This link joins two drives in a robot's upper arm: one raises the arm sideways, the other twists it. One design serves both arms; 100 a year.

Datum: where the axes cross, x sideways, y to the rear, z up.

- Raising drive: axis y, 78 mm diameter, rear face at y = 32, six M4 threads on a 69 mm circle, the first on x. Its lead leaves at the bottom, at y = 23.5.
- Twisting drive: axis z, 66 mm diameter, upper face at z = -68.5, six M3 threads on a 57 mm circle, the first on x. Its cable comes up the middle.
- Behind the raising drive, a fixed stub axle on the same axis runs in a 10 x 15 x 4 bearing in this link. The cheek that holds the axle starts at y = 39.
- Arm shell: 43 mm inside radius about the y axis over the top; below the axis it runs straight down, 87 mm wide and at least 84 mm deep inside, with rounded corners. It is screwed on from behind with two M3 at x = ±9, z = -54, bearing at y = 37.5.

With 3 kg in the hand and the arm held forward, the link bends with 35 N m between the drives.

The drives stand at right angles, so the link is an angle: an upright plate behind one and a foot on top of the other. I mill it in one piece from 7075-T6, which keeps the two axes true without a joint.

The upright plate is 5.5 mm thick and ends 1.5 mm short of the cheek. It takes the countersunk M4 screws and the bearing, 4 mm deep against a 1.5 mm lip. Alone it would be weak in bending, so below the axis the link reaches 14 mm forward round the drive as a saddle. Just under the drive that gives a section modulus of about 920 mm³, and 35 N m makes 38 MPa.

The foot is 7 mm thick and 66 wide, with a 26 mm hole for the cable. Two of its M3 screws fall behind the saddle's front face. A pocket in the saddle lets them in from above, through 21 mm of metal. The raising drive's lead comes out into the same pocket.

CAD program (build123d, mm):

```python
"""Shoulder link."""

import math
from dataclasses import dataclass
from build123d import *

ARM_Z = 1389
ARM_SEAM_Z = 1257
LEAD_IN = 0.3
CLEARANCE = {2: 2.4, 2.5: 2.9, 3: 3.4, 4: 4.5, 5: 5.5, 6: 6.6, 8: 9}  # ISO 273 medium
COUNTERBORE = {2: 4.3, 2.5: 4.9, 3: 6.2, 4: 7.6, 5: 9.1, 6: 10.8}
SUNK_HEAD = 2.24


def polar(radius, angle, centre=(0, 0)):
    return centre[0] + radius * math.cos(math.radians(angle)), centre[1] + radius * math.sin(math.radians(angle))


def grid(us, vs):
    return [(u, v) for u in us for v in vs]


@dataclass(frozen=True)
class Bolts:
    """A circle of screws."""
    pcd: float
    size: float
    angles: tuple

    @property
    def points(self):
        return [polar(self.pcd / 2, a) for a in self.angles]


def spaced(pcd, size, count, start=0):
    return Bolts(pcd, size, tuple(start + 360 * k / count for k in range(count)))


@dataclass(frozen=True)
class Motor:
    od: float
    stack: float
    length: float  # over the end windings
    gap_d: float
    bore: float
    rim: float
    torque: float
    peak: float
    grams: tuple  # stator, rotor

    coil_r = property(lambda m: (m.gap_d + 2.6 + m.od - 2 * m.rim) / 4)


@dataclass(frozen=True)
class Dowels(Bolts):
    """A circle of dowels, which stand proud of the face that they are pressed into."""
    length: float
    proud: float


@dataclass(frozen=True)
class Gears:
    """A 3K planetary set: the sun drives stepped planets, whose large step rolls in the fixed ring and whose small step turns the output ring."""
    module: float
    sun: int
    large: int
    small: int
    planets: int = 6

    fixed = property(lambda g: g.sun + 2 * g.large)
    output = property(lambda g: g.sun + g.large + g.small)
    ratio = property(lambda g: round((1 + g.fixed / g.sun) / (1 - g.fixed * g.small / (g.output * g.large)), 2))


@dataclass(frozen=True)
class Drive:
    """One size of module. Its axis is z, its housing's front face z = 0, and depths count backward from there."""
    key: str
    od: float
    length: float
    head_d: float  # output flange
    head: float
    bearing: tuple  # crossed roller: bore, outside, width
    rotor_bearing: tuple
    tube: tuple  # cable tube: outside, bore
    motor: Motor
    ratio: float
    gear_d: float
    ring_d: float
    gear_grams: tuple  # fixed, output, input
    outputs: tuple
    pins: Dowels  # clock the part that is screwed to the output flange
    hub_bolts: Bolts
    ring_bolts: Bolts
    cover_bolts: Bolts
    front_bolts: Bolts = None
    rear_bolts: Bolts = None
    cup: float = 0  # length of the strain wave set; 0 for a planetary
    tail_bearing: tuple = None
    brake: float = 0  # thickness
    gears: Gears = None
    front_pins: Dowels = None

    shoulder_d = property(lambda d: round(0.7 * d.bearing[0] + 0.3 * d.bearing[1]))
    lip_d = property(lambda d: d.bearing[0] + d.bearing[1] - d.shoulder_d)
    gear_at = property(lambda d: LIP + d.bearing[2])
    hub_at = property(lambda d: d.gear_at - (0 if d.cup else d.hub_bolts.size))  # a planetary set's hub is piloted in the flange
    hub_d = property(lambda d: d.hub_bolts.pcd + d.hub_bolts.size + 3)
    web_at = property(lambda d: d.gear_at + d.cup)
    board_at = property(lambda d: d.length - COVER_FLOOR - BOARD_ROOM - BOARD_T)
    hub_end = property(lambda d: d.board_at - 2.5)
    stack_at = property(lambda d: d.hub_end + 4 * (d.motor.gap_d > BOARD_D) - (d.motor.length + d.motor.stack) / 2)
    rotor_at = property(lambda d: d.stack_at - 2)
    rotor_end = property(lambda d: d.stack_at + d.motor.stack + (2 if d.cup else 1))
    end_at = property(lambda d: d.length - COVER_T)
    hub_pins = property(lambda d: Bolts(d.hub_bolts.pcd, max(d.hub_bolts.size, 2.5), tuple(angle + 45 for angle in d.hub_bolts.angles)))
    outlet_turns = property(lambda d: (0,) if d.cup else (10, 0, -10))  # grommets for 48 V, 0 V and CAN; the arm's sizes have all three in one
    board_bolts = property(lambda d: spaced(d.motor.od - 5.6, 2, 2, 90) if d.cup else BOARD_BOLTS)


LIP = 2
COVER_T = 3.5
COVER_FLOOR = 2
BOARD_ROOM = 3.4
BOARD_T = 1.6
BOARD_D = 70
BOARD_BOLTS = spaced(64, 2, 3, 90)
SHOULDER_DRIVE = Drive("D", 78, 65, 72, 6, (30, 55, 10), (17, 26, 5), (12, 10), Motor(60, 10, 19, 43, 33, 1.8, 0.5, 1.5, (130, 55)), 120, 50, 70, (130, 35, 70),
                       (spaced(46, 4, 6), spaced(63, 4, 6, 30)), Dowels(63, 4, (0, 180), 10, 6), spaced(21, 3, 4, 45), spaced(63, 3, 8), Bolts(69, 2, (30, 150)),
                       rear_bolts=spaced(69, 4, 6), cup=14, tail_bearing=(12, 21, 5), brake=6)
ELBOW_DRIVE = Drive("E", 66, 58.5, 42, 5, (25, 41, 8), (15, 24, 5), (10, 8), Motor(50, 8, 16, 35, 26, 1.6, 0.25, 0.75, (78, 34)), 120, 43, 60, (90, 25, 45),
                    (spaced(34, 3, 8, 22.5),), Dowels(34, 3, (0, 180), 8, 4.5), spaced(18, 2.5, 4, 45), spaced(54, 3, 4, 45), Bolts(57, 2, (30, 150)),
                    rear_bolts=spaced(57, 3, 6), cup=12.5, tail_bearing=(10, 19, 5), brake=6)
CHEEK_IN = 39
ARM_BEARING = (10, 15, 4)
ADD = Mode.ADD
CUT = Mode.SUBTRACT
X, Y, Z = Vector(1, 0, 0), Vector(0, 1, 0), Vector(0, 0, 1)
AXES = {"x": X, "y": Y, "z": Z}


def across(axis, at):
    """The sketch plane square to an axis: (y, z) across x, (x, z) across y, (x, y) across z."""
    return {"x": Plane.YZ.offset(at), "y": Plane.XZ.offset(-at), "z": Plane.XY.offset(at)}[axis]


def spot(axis, at, point):
    return across(axis, at).from_local_coords(tuple(point))


def both(*half):
    """The corners of one half of an outline, followed by their mirror images."""
    return [*half, *((-p[0], *p[1:]) for p in reversed(half) if p[0])]


def disc(d, *centres):
    with BuildSketch() as sketch:
        with Locations(*(centres or [(0, 0)])):
            Circle(d / 2)
    return sketch.sketch


def outline(*corners):
    """A polygon through (u, v) or (u, v, corner radius)."""
    points, ends = [Vector(c[0], c[1]) for c in corners], []
    with BuildSketch() as sketch:
        with BuildLine():
            for k, (corner, p) in enumerate(zip(corners, points)):
                if len(corner) == 2:
                    ends.append((p, p))
                    continue
                a, b = (points[k - 1] - p).normalized(), (points[(k + 1) % len(points)] - p).normalized()
                half = math.radians(a.get_angle(b)) / 2
                ends.append((p + a * (corner[2] / math.tan(half)), p + b * (corner[2] / math.tan(half))))
                ThreePointArc(ends[-1][0], p + (a + b).normalized() * (corner[2] / math.sin(half) - corner[2]), ends[-1][1])
            for k in range(len(ends)):
                Line(ends[k - 1][1], ends[k][0])
        make_face()
    return sketch.sketch


def oblong(u0, u1, v0, v1, radius=0):
    with BuildSketch() as sketch:
        with Locations(((u0 + u1) / 2, (v0 + v1) / 2)):
            RectangleRounded(abs(u1 - u0), abs(v1 - v0), radius) if radius else Rectangle(abs(u1 - u0), abs(v1 - v0))
    return sketch.sketch


def belt(*wheels):
    """The outline of a belt laid anticlockwise round circles (u, v, radius); a negative radius is a hollow, 0 a corner."""
    runs = []
    for (u, v, r), (u2, v2, r2) in zip(wheels, wheels[1:] + wheels[:1]):
        normal = math.degrees(math.atan2(v2 - v, u2 - u) - math.acos((r - r2) / math.hypot(u2 - u, v2 - v)))
        runs.append((polar(r, normal, (u, v)), polar(r2, normal, (u2, v2)), normal))
    with BuildSketch() as sketch:
        with BuildLine():
            for k, (u, v, r) in enumerate(wheels):
                Line(*runs[k][:2])
                if r:
                    wrap = (runs[k][2] - runs[k - 1][2]) % 360 - 360 * (r < 0)
                    ThreePointArc(runs[k - 1][1], polar(r, runs[k - 1][2] + wrap / 2, (u, v)), runs[k][0])
        make_face()
    return sketch.sketch


def pad(sketch, axis, start, end, mode=ADD):
    """Extrudes a sketch along an axis, from one coordinate to another."""
    return extrude((across(axis, start) * sketch).faces(), amount=abs(end - start), dir=AXES[axis] * math.copysign(1, end - start), mode=mode)


def turn(*corners, axis="z", centre=(0, 0), mode=ADD):
    """Revolves a profile of (diameter, place along the axis) or (diameter, place, chamfer)."""
    points, broken = [Vector(c[0] / 2, c[1]) for c in corners], []
    for k, (corner, p) in enumerate(zip(corners, points)):
        broken += [p] if len(corner) == 2 else [p + (q - p).normalized() * corner[2] for q in (points[k - 1], points[(k + 1) % len(points)])]
    origin, out = spot(axis, 0, centre), Y if axis == "x" else X
    with BuildSketch(Plane(origin, out, out.cross(AXES[axis]))) as profile:
        with BuildLine():
            Polyline(*broken, close=True)
        make_face()
    revolve(profile.sketch.faces(), Axis(origin, AXES[axis]), mode=mode)


def bore(d, points, axis, start, end):
    """Plain holes; one at a thread's major diameter is tapped."""
    pad(disc(d, *points), axis, start, end, CUT)


def screw_holes(size, points, axis, start, end, sink=0):
    """Clearance holes from start to end; sink is the depth of a counterbore, or "cone"."""
    way = math.copysign(1, end - start)
    bore(CLEARANCE[size], points, axis, start, end)
    if sink == "cone":
        top = SUNK_HEAD * size
        for point in points:
            turn((0, start), (top, start), (size, start + way * (top - size) / 2), (0, start + way * (top - size) / 2), axis=axis, centre=point, mode=CUT)
    elif sink:
        bore(COUNTERBORE[size], points, axis, start, start + way * sink)


def seat(d, point, axis, start, end):
    """A bearing seat or pilot bore with its lead-in."""
    way = math.copysign(LEAD_IN, end - start)
    turn((0, start), (d + 2 * LEAD_IN, start), (d, start + way), (d, end), (0, end), axis=axis, centre=point, mode=CUT)


def facing(origin, out, outlet):
    """A drive's frame: the middle of its front face, the way its output points and the side on which its lead leaves."""
    return Plane(origin, out.cross(outlet), out).location


def pattern(frame, bolts, axis):
    """Where a drive's screws fall in the sketch plane across an axis."""
    return [tuple(across(axis, 0).to_local_coords((frame * Pos(*point)).position))[:2] for point in bolts.points]


SHOULDER_ROLL_SEAT = facing((0, SHOULDER_DRIVE.head - CHEEK_IN, 0), -Y, -Z)
ROLL_BACK = SHOULDER_DRIVE.head + SHOULDER_DRIVE.length - CHEEK_IN
ARM_YAW_SEAT = facing((0, 0, ARM_SEAM_Z + ELBOW_DRIVE.head - ARM_Z), -Z, -Y)
YAW_BACK = ARM_YAW_SEAT.position.Z + ELBOW_DRIVE.length
SHOULDER_PLATE = ROLL_BACK + 5.5
SHOULDER_SADDLE = ROLL_BACK - 14
SADDLE_FLOOR = YAW_BACK + 21
YAW_SCREWS = pattern(ARM_YAW_SEAT, ELBOW_DRIVE.rear_bolts, "z")
UPPER_ANCHORS = grid((-9, 9), (-54,))


def drive_back_plate(d, at, back, face):
    """The screw holes of a drive that is held by its rear, and the seat of the pivot bearing behind it."""
    screw_holes(d.rear_bolts.size, pattern(at, d.rear_bolts, "y"), "y", face, back, "cone")
    seat(ARM_BEARING[1], (0, 0), "y", face, face - ARM_BEARING[2])
    bore(ARM_BEARING[1] - 2, [(0, 0)], "y", face, back)


with BuildPart() as link:
    pad(belt((0, 0, 41), (-23, YAW_BACK, 0), (23, YAW_BACK, 0)), "y", SHOULDER_SADDLE, SHOULDER_PLATE)
    pad(disc(SHOULDER_DRIVE.od + 0.1) + oblong(-50, 50, -6, 50) + oblong(-26, 26, SADDLE_FLOOR, 0, 8.5), "y", SHOULDER_SADDLE, ROLL_BACK, CUT)
    pad(outline(*both((33, -33, 30), (33, SHOULDER_SADDLE))), "z", YAW_BACK, YAW_BACK + 7)
    drive_back_plate(SHOULDER_DRIVE, SHOULDER_ROLL_SEAT, ROLL_BACK, SHOULDER_PLATE)
    screw_holes(3, YAW_SCREWS, "z", SADDLE_FLOOR, YAW_BACK)
    bore(26, [(0, 0)], "z", YAW_BACK, YAW_BACK + 7)
    bore(3, UPPER_ANCHORS, "y", SHOULDER_PLATE, SHOULDER_PLATE - 6.5)

result = link.part
```
